Holder for a sensor board behind a small robot's drive motor. Datum: the motor's rear face and axis, with y up.

- Motor: steel can 22 across, ending 2 ahead of the datum; then a plastic cap 21.7 across with a notch at the bottom, 2 wide and 1.25 deep.
- Two terminals stand 2 behind the datum, 7.2 to 8.8 to one side. Their 0.9 mm wires leave on that side and are already attached.
- A 12 mm rotor vane spins up to 6.5 behind the datum.
- The board's front lies 9 behind it. The board is 21.8 wide, and a half circle below the axis. Its two 2.2 holes are 7.4 either side and 4.9 up.
- A twin lead, 6.2 wide over 2.6 mm cores, runs forward from the board, centred 15.3 up. A 30 N pull mustn't reach its solder.
- Nothing higher than 21 or lower than 16 from the axis.
- Indoors, dusty; 6,000 a year.

The holder must grip a smooth can, find one angle and let attached wires through. Moulded ABS does all three in one piece at 6,000 a year. The mould parts on the slit's plane, and a core from each end forms the inside.

A 1.7 mm band with a 1 mm slit closes on the can by an M2.5 screw through two ears. At 0.05 N m the screw pulls about 100 N; with friction of 0.3 the band holds 2π × 100 × 0.3 = 190 N, against the 30 N tug.

Three stops meet the motor's rear face, and a rib enters the notch. The wires pass along the slit into a side window. Two bosses, 5 long, carry the board and clear the vane. On top, two ribs bite 0.3 into the lead, and slots beside them take a cable tie.

The model, in build123d:

```python
"""Encoder housing. z points forward along the motor's axis, and the motor's rear face lies at z = -51."""

import math
from build123d import *

DRAFT = 0.5  # least draft; twice that where there is room
SLOPE = math.tan(math.radians(2 * DRAFT))
HUB_EDGE = 0.3
HUB_LEAD = 0.5
MOTOR_D = 22
MOTOR_END = -51
HOUSING_D, HOUSING_FRONT, HOUSING_END = 25.4, -43, -60
HOUSING_BORE = MOTOR_D  # the slit band springs over the can, and grips it before the ears meet
GUARD_BORE, GUARD_END, GUARD_TOP, GUARD_CHEEK = 22.2, -64, -8, 7
EAR_X, EAR_Z, EAR_D, EAR_H, EAR_HOLE, SLIT = 14.3, -46.5, 6, 6, 2.7, 1
WINDOW_X, WINDOW_FLOOR, WINDOW_FROM, WINDOW_TO = 9.8, -4, -50, -55
WINDOW_DRAFT = 3  # the mould's halves shut on each other along the window's sides
LUG_IN, LUG_TOP = 9.5, 12
STOP_W, STOP_H, STOP_ANGLES = 1.4, 1.3, (125, 235, 305)
LOCATOR_W = 2
LOCATOR_L = 1.7
LOCATOR_ANGLE = 270
BOARD_SCREWS, BOARD_HOLE, BOARD_BOSS_D = ((7.4, 4.9), (-7.4, 4.9)), 2.2, 5
BOARD_BOSS_FROM = -55  # the screws' heads stay behind the motor's terminals
LEAD_D = 2.6
LEAD_PADS = {"red": (-1.8, 15.3), "black": (1.8, 15.3)}
LEAD_Y, LEAD_W = LEAD_PADS["black"][1], 2 * LEAD_PADS["black"][0] + LEAD_D
SADDLE_L, SADDLE_W, SADDLE_RIB, LEAD_BITE, TIE_SLOT, TIE_SLOT_FROM = 7, 7, 1.2, 0.3, (2, 3.5), 9.5
TIE_Z = HOUSING_END + SADDLE_L / 2
DOWN = (Align.CENTER, Align.CENTER, Align.MAX)


def rod(d, z0, z1, mode=Mode.ADD):
    """A cylinder on the z axis between two heights, added to or cut from the part being built."""
    return add(Solid.make_cylinder(d / 2, abs(z1 - z0), Plane.XY.offset(min(z0, z1))), mode=mode)


def housing_body():
    """The encoder housing's outside, before bore, slit and holes. It parts on y = 0."""
    with BuildPart() as body:
        rod(HOUSING_D, HOUSING_END, HOUSING_FRONT)
        with BuildSketch(Plane.XY.offset(HOUSING_END)):
            Circle(HOUSING_D / 2)
            with Locations((0, GUARD_TOP)):
                Rectangle(HOUSING_D, HOUSING_D, align=Align.MIN, mode=Mode.SUBTRACT)
            Rectangle(HOUSING_D, HOUSING_D, align=(Align.CENTER, Align.MIN), mode=Mode.SUBTRACT)
            Circle(GUARD_BORE / 2, mode=Mode.SUBTRACT)
            Polygon((-HOUSING_D / 2, 0), (-GUARD_BORE / 2, 0), (-GUARD_BORE / 2, GUARD_CHEEK), (-HOUSING_D / 2 + GUARD_CHEEK * SLOPE, GUARD_CHEEK), align=None)
        extrude(amount=GUARD_END - HOUSING_END)  # a guard under the board and up one side
        with BuildSketch(Plane.XZ), Locations((EAR_X - EAR_D / 2, EAR_Z)):
            SlotCenterToCenter(EAR_D, EAR_D)
        extrude(amount=EAR_H, both=True, taper=2 * DRAFT)
        with BuildSketch(Plane.XZ), Locations((-HOUSING_D / 2, WINDOW_TO)):
            Rectangle(HOUSING_D / 2 - LUG_IN, WINDOW_FROM - WINDOW_TO, align=Align.MIN)
        extrude(amount=-LUG_TOP, taper=2 * DRAFT)
        with BuildSketch(Plane.XZ.offset(-HOUSING_BORE / 2)), Locations((0, TIE_Z)), GridLocations(1, SADDLE_L - SADDLE_RIB, 1, 2):
            Rectangle(SADDLE_W, SADDLE_RIB)
        extrude(amount=HOUSING_BORE / 2 - (LEAD_Y - LEAD_D / 2 + LEAD_BITE), taper=2 * DRAFT)  # two ribs make the lead's saddle
        with BuildSketch(Plane.XZ.offset(-TIE_SLOT_FROM)), Locations((0, TIE_Z)), GridLocations(LEAD_W + TIE_SLOT[0], 1, 2, 1):
            Rectangle(*TIE_SLOT)
        extrude(amount=TIE_SLOT_FROM - LEAD_Y, taper=-2 * DRAFT, mode=Mode.SUBTRACT)
    return body.part


def housing_window():
    """The way out for the motor's wires."""
    with BuildPart() as window:
        with BuildSketch(Plane.XZ.offset(-WINDOW_FLOOR)), Locations((WINDOW_X, WINDOW_TO)):
            Rectangle(EAR_D, WINDOW_FROM - WINDOW_TO, align=Align.MIN)
        extrude(amount=WINDOW_FLOOR - HOUSING_D / 2, taper=-WINDOW_DRAFT)
    return window.part


def housing_locator():
    """The key, on +x. Its nose enters the brush cap's notch, so the housing goes home only with its window over the terminals."""
    with BuildPart() as key:
        with BuildSketch(Plane.XY.offset(HOUSING_END)), Locations((HOUSING_BORE / 2, 0)):
            Rectangle(2 * STOP_H, LOCATOR_W)
        extrude(amount=MOTOR_END + LOCATOR_L - HOUSING_END, taper=DRAFT)
        chamfer(key.edges().group_by(Axis.Z)[-1], HUB_EDGE)
    return key.part


def housing_room():
    """Bore and slit, less the stops and the key for the motor and the bosses for the board."""
    locator = housing_locator()
    with BuildPart() as room:
        with BuildSketch(Plane.XY.offset(MOTOR_END)):
            Circle(HOUSING_BORE / 2)
        extrude(amount=HOUSING_END - MOTOR_END, taper=DRAFT)
        rod(HOUSING_BORE, MOTOR_END, HOUSING_FRONT)  # the seat that grips the can
        with Locations((0, 0, HOUSING_FRONT)):
            Cone(HOUSING_BORE / 2, HOUSING_BORE / 2 + HUB_LEAD, HUB_LEAD, align=DOWN)
            Box(EAR_X + EAR_D, SLIT, HOUSING_FRONT - WINDOW_FROM, align=(Align.MIN, Align.CENTER, Align.MAX))
        with BuildSketch(Plane.XY.offset(HOUSING_END)), Locations([Rot(Z=a) * Pos(HOUSING_BORE / 2, 0) for a in STOP_ANGLES]):
            Rectangle(2 * STOP_H, STOP_W)
        extrude(amount=MOTOR_END - HOUSING_END, taper=DRAFT, mode=Mode.SUBTRACT)
        add(locator, rotation=(0, 0, LOCATOR_ANGLE), mode=Mode.SUBTRACT)
        with BuildSketch(Plane.XY.offset(HOUSING_END)), Locations(*BOARD_SCREWS):
            Circle(BOARD_BOSS_D / 2)
            Circle(BOARD_HOLE / 2, mode=Mode.SUBTRACT)
        extrude(amount=BOARD_BOSS_FROM - HOUSING_END, taper=DRAFT, mode=Mode.SUBTRACT)
    return room.part


body, room, window = housing_body(), housing_room(), housing_window()
with BuildPart() as housing:
    add(body)
    add([room, window], mode=Mode.SUBTRACT)
    with BuildSketch(Plane.XZ), Locations((EAR_X, EAR_Z)):
        Circle(EAR_HOLE / 2)
    extrude(amount=EAR_H, both=True, taper=-2 * DRAFT, mode=Mode.SUBTRACT)

result = housing.part
```
